- Hangs the moving end of a muscle bundle under a foam float, so that it travels without touching anything.
- Datum: the centre of the bundle's end block, which is 8 mm long.
- The block's top plate is 1 mm thick and 8.9 mm wide on top, with its upper face 4.75 mm up. A film ribbon, 2 mm wide and 0.025 mm thick, crosses that face at mid-length.
- Under the plate there is room down to 2.3 mm above the datum, from the front end to 1 mm ahead of mid-length.
- Float: 10 × 7 × 4 mm, bonded on beforehand. Its underside must lie 9 mm above the datum, 2.5 mm under the liquid.
- It lifts with about 1.7 mN.
- Goes on and comes off under culture medium, with tweezers and without adhesive.
- It must not carry trapped air, which would change the depth.
- 10 a year.

Height is the function here: the body fills the 4.25 mm between plate and float, and that sets how deep the bundle hangs. It is solid, since a blind pocket could keep air and lift the block. Resin printing makes the body and its clips in one piece. Bare resin could harm the living muscle, so the print is washed, fully cured and sealed all over with 2 µm of parylene C.

The bracket slides on from the front. A jaw 0.6 mm thick and 5 mm wide reaches 2.7 mm under the plate, clear of the parts behind it. A bead near its tip stands 0.03 mm closer than the plate is thick, so it grips lightly. A print can miss that by 0.05 mm, so each bracket is tried on a loose top plate before it is coated: a tight bead is scraped down, and a slack bracket is printed again with a higher bead. The jaw carries the float's lift.

At the rear, two barbs ride over the plate and drop 0.5 mm behind its edge, with 0.2 mm of room. Lifting that end frees them again. Both ways the jaw has to bend, which takes about 1 N, a hundred times the muscle's pull, so a second pair of tweezers holds the block.

A relief 2.6 mm wide and 0.15 mm deep crosses the underside, so the bracket rests on the plate and not on the ribbon. The top is 7 mm wide, like the float.

The part in CadQuery (millimetres):

```python
"""Front float bracket."""

import cadquery as cq

WALL = 0.6  # thinnest resin wall
SLIP = 0.3  # play of a printed seat, sliding or bonded
SMALL_LEAD_IN = 0.15
BLOCK, BLOCK_L, PLATE_T = 9.5, 8, 1
RIBBON_W = 2
FLOAT_W = 7
LIQUID_Z = 38.5  # level of the medium over the tank floor, from which the stations' heights count too
CLIP_T, CLIP_W, CLIP_REACH = 0.8, 5, 2.7
CLIP_PINCH, CLIP_BEAD = 0.03, 0.35  # the bead at the jaw's tip stands so much closer than the plate is thick
BARB, BARB_ROOM = 0.5, 0.2  # two barbs ride over the plate, and drop behind it with so much room
FRONT_Z = 27  # middle of the fixed block
FRONT_DRAFT = 2.5  # of both front floats, which share one bracket


def span(x0, x1, width, z0, z1):
    """A block between two x and two z, centred on y."""
    return cq.Workplane("XY").box(x1 - x0, width, z1 - z0).translate(((x0 + x1) / 2, 0, (z0 + z1) / 2))


def float_seat(station_z, draft):
    """Height of the float's underside over the bundle's axis."""
    return LIQUID_Z - draft - station_z


top, front, rear, seat = float_seat(FRONT_Z, FRONT_DRAFT), -BLOCK_L / 2, BLOCK_L / 2, BLOCK / 2
jaw, tip, bead, catch = seat - PLATE_T - SLIP, front + CLIP_REACH, seat - PLATE_T + CLIP_PINCH, rear + BARB_ROOM

bracket = span(front - CLIP_T, rear, FLOAT_W, seat, top)
# Relief over the ribbon
bracket = bracket.cut(span(-RIBBON_W / 2 - SLIP, RIBBON_W / 2 + SLIP, FLOAT_W, seat, seat + SMALL_LEAD_IN))

# The spring jaw under the plate takes the float's lift, and holds the barbs down behind the plate
bracket = bracket.union(span(front - WALL, front, CLIP_W, jaw - WALL, seat))
spring_jaw = (
    cq.Workplane("XZ")
    .polyline([
        (front, jaw - WALL), (tip, jaw - WALL), (tip, jaw), (tip - CLIP_BEAD, bead),
        (tip - 2 * CLIP_BEAD, bead), (tip - 2 * CLIP_BEAD, jaw), (front, jaw),
    ])
    .close()
    .extrude(CLIP_W / 2, both=True)
)
bracket = bracket.union(spring_jaw)

# The rear end is lifted over the barbs to take the bracket off
for offset in (-FLOAT_W / 2, FLOAT_W / 2 - CLIP_T):
    barb = (
        cq.Workplane("XZ")
        .workplane(offset=offset)
        .polyline([
            (rear, seat), (catch, seat), (catch, seat - BARB), (catch + CLIP_T, seat + SMALL_LEAD_IN),
            (catch + CLIP_T, seat + PLATE_T), (rear, seat + PLATE_T),
        ])
        .close()
        .extrude(CLIP_T)
    )
    bracket = bracket.union(barb)

result = bracket
```
